The instruments of an outdoor switchgear lineup are read through a tall window, 240 × 720 mm, in a steel door, and rain must not pass between the door and its polycarbonate pane. The pane measures 276 × 756 mm and lies centred behind the opening in a pocket of 280 × 760 mm, 6.7 mm from the door's inner face; it is put in first, and the seal is then worked into the gap, wet with sealant, and has to press the pane back against its frame. Summers reach 40 °C, the pane's length changes by about 2 mm over 40 K, and 40 seals are needed a year.

A seal that also acts as the pane's spring has to be thicker than its gap, and soft enough to be pushed in by hand. Foam sheet of 9.5 mm does both: in the 6.7 mm gap it is squeezed by 2.8 / 9.5 = 29%. It can also shear a little as the pane grows, where a hard strip would have to slide.

The ring is cut in one piece, so it has no joint at a corner where water could enter. Forty a year don't pay for a cutting die, so a laser follows the outline.

Outside it measures 276 × 756 mm, the same as the pane, and so has 2 mm of room all round in the pocket. Its inner edge stands 2 mm back from the opening, so the foam doesn't show in the window. Between the two lies a band 16 mm wide on which the pane is pressed.

CAD program (FreeCAD, mm):

```python
"""Metering window gasket."""

import FreeCAD as App
import Part
from FreeCAD import Vector

PANE_LAP = 18
PANE_SEAL = 9.5
END_WINDOW = (240, 720)


def slab(size, thick, radius):
    """Extrudes a rectangle with rounded corners."""
    face = Part.makePlane(size[0], size[1], Vector(-size[0] / 2, -size[1] / 2, 0))
    block = face.extrude(Vector(0, 0, thick))
    upright = [e for e in block.Edges if e.BoundBox.ZLength > thick / 2]
    return block.makeFillet(radius, upright)


def make_seal(inside, width, thick):
    outer = slab([v + 2 * width for v in inside], thick, radius=4)
    return outer.cut(slab(inside, thick, radius=2))


window = END_WINDOW

result = make_seal([v + 4 for v in window], PANE_LAP - 2, PANE_SEAL)
Part.show(result)
```
